The shoulder of our robot arm ends its swing when a steel post under the arm meets the pedestal. Design the soft part on that post; 400 a year.

Datum: the shoulder axis. The post stands at a radius of 138 mm. Its neck is 18 mm in diameter and 20 mm long, between a hexagon 30 across flats and a bead of 20 mm. The pedestal's strike faces are flat, lie 87 mm to either side of the axis and are 19 mm high, level with the neck. The arm works to 132° from straight ahead, toward either side, and must not touch before that.

Slow contacts while teaching should leave no mark. In a full crash the post itself bends at about 60 kN and is replaced together with your part. There is some oil mist. It has to be fitted by hand, without glue.

The working angle limits the diameter. At contact the post's centre lies 87 mm plus the buffer's radius from the axis. For a 30 mm ring that is 102 mm, and 180° − asin(102 / 138) gives contact at 132.3°. A 32 mm ring would touch at 131.7°, inside the working range. So it is 30 mm, which leaves about 6 mm of rubber over the neck.

The ring fills the neck's 20 mm, so it covers the strike face's whole height. Its bore is 17.6 on the 18 mm neck: it grips without glue, and stretches about 14 % to pass the 20 mm bead, which then keeps it on.

NBR stands oil. A hard grade, 90 Shore A, suits so thin a wall. The shape is a plain ring, so it is cut from 20 mm sheet and needs no mould at 400 a year. It cushions slow contacts only; the post takes the crash.

The model, in CadQuery:

```python
"""Shoulder buffer. 90 Shore A; it meets the strike plate over its whole height at 132.3 degrees, and gives 4 mm in the next 2.5. Drawn about the post's axis, not the shoulder's, with one end on z = 0."""

import cadquery as cq

STOP_RING = (30, 18, 20)


def make_ring(outside, bore, height):
    return cq.Workplane("XY").circle(outside / 2).circle(bore / 2).extrude(height)


result = make_ring(STOP_RING[0], STOP_RING[1] - 0.4, STOP_RING[2])
```
